Six of these per robot, 360 a year, hold the two plastic side panels to a steel chassis; three share a panel of less than 1 kg. The panel must come off with a screwdriver from above and show nothing outside.

Take x from the robot's middle plane and z from the underside of the chassis flange, up positive. The chassis wall stands at x = 180. The flange reaches out to x = 201 and has a 4.5 mm hole at x = 192; an M4 screw comes down through it and reaches 7.5 mm below the flange. The ABS panel's inner face lies at x = 211.6 at z = 0 and leans outward by 9° going down. It stays flat to z = −31, then begins to curve. Outdoor use, in rain and sun, with vibration from driving.

This piece fills the wedge between panel and flange, so its outer face copies the panel's 9° lean. I make it 27.5 mm high, which keeps it on the flat part of the panel, and 30 mm long. That gives about 830 mm² for a bond, which needs no screw through the panel. The adhesive must stand wet and a panel heated by the sun.

The top lies flat under the flange, and the screw draws it up there. The inner face stands at x = 184, 4 mm off the chassis wall, so that only the flange locates it. An 8 mm brass M4 insert goes in at the top, because the screw will be undone at service. Its hole is 5.6 mm in diameter and 10 mm deep, since 5 mm would be 0.6 mm too tight for the usual M4 insert; 5.2 mm of nylon remains between the hole and the inner face.

Sintered PA12 suits 360 small solid blocks a year: the slanted face costs no extra set-up, and the plastic takes a melted-in insert.

The part in OpenSCAD (millimetres):

```openscad
// Panel block. Here z is counted from the floor: the flange's underside lies at z = 322.5.

$fn = 96;
eps = 0.01;

INSERT_D = 5.6;  // M4 heat-set insert: its hole
INSERT_L = 8;    // its length
HOOD_FOOT = 326; // the hood is the robot's top cover: its lower edge
HOOD_HALF = 210; // half width there
HOOD_LEAN = 9;   // lean of the sides
FLANK_GAP = 1;   // gap to the hood
TRAY_T = 2.5;
TRAY_HALF = 180;
TRAY_TOP = 325;
BRIM_X = 192;    // the line of the screws in the chassis flanges
BLOCK_Z = 295;   // glued blocks that hold the side panels
BLOCK_W = 30;

function hood_half(z) = HOOD_HALF - (z - HOOD_FOOT) * tan(HOOD_LEAN);

// A flat-bottomed hole, down from z = 0.
module sink(d, depth) {
    translate([0, 0, -depth])
        cylinder(d = d, h = depth + eps);
}

// The block's section: upright inside, leaning with the hood outside.
module block_outline(foot, top) {
    polygon([
        [TRAY_HALF + 4, foot],
        [hood_half(foot) + FLANK_GAP, foot],
        [hood_half(top) + FLANK_GAP, top],
        [TRAY_HALF + 4, top]
    ]);
}

module panel_block() {
    difference() {
        rotate([90, 0, 0])
            linear_extrude(height = BLOCK_W, center = true)
                block_outline(BLOCK_Z, TRAY_TOP - TRAY_T);
        translate([BRIM_X, 0, TRAY_TOP - TRAY_T])
            sink(INSERT_D, INSERT_L + 2);
    }
}

panel_block();
```
